A filter element slides into a horizontal tube and must find its seat without being seen. Four identical guides in each housing lead and carry it.

Along the tube, from the face of its end pipe:

- Tube: bore 133.7, from 35 to 300. The plate at 35 is welded on after the guides; the element enters at 300.
- Element: 88 across, 0.5 kg, lying from 35 to 288 when seated.
- Side openings up to 76 across lie between the guides, which stand at 45° to them.
- Coolant must flow freely round the element.
- The liquid is water or 25% glycol.

Yearly need: 3,600.

The guide is a flat rail on edge, laser-cut from 3 mm 304 with no bending. At 3,600 a year, a part that comes off the laser finished is worth having.

Its inner edge stands 45 from the tube's axis, 1 clear of the element, and runs from 45 to 255. From there it slopes back almost to the wall at 295, so an element pushed in off-centre is lifted into line.

Only two feet touch the tube, one 15 long at the inner end and one 40 long at the mouth. Between them the rail is a strip 7 high with almost 15 open behind it, so coolant can pass round the element from one quarter to the next. Both feet lie near an open end of the tube, where a torch can reach them before the end plate goes on.

The part in CadQuery (millimetres):

```python
"""Element guide."""

import cadquery as cq

BRACKET = 3
SHELL = 139.7
SHELL_WALL = 3
ELEMENT_D = 88
FILTER_SHELL = (35, 300)

rail, wall, start, end = ELEMENT_D / 2 + 1, SHELL / 2 - SHELL_WALL, FILTER_SHELL[0] + 10, FILTER_SHELL[1] - 5
guide = (
    cq.Workplane("XZ")
    .polyline([
        (rail, start),
        (wall, start),
        (wall, start + 15),
        (rail + 7, start + 15),
        (rail + 7, end - 40),
        (wall, end - 40),
        (wall, end),
        (wall - 3, end),
        (rail, end - 40),
    ])
    .close()
    .extrude(BRACKET / 2, both=True)
)

result = guide
```
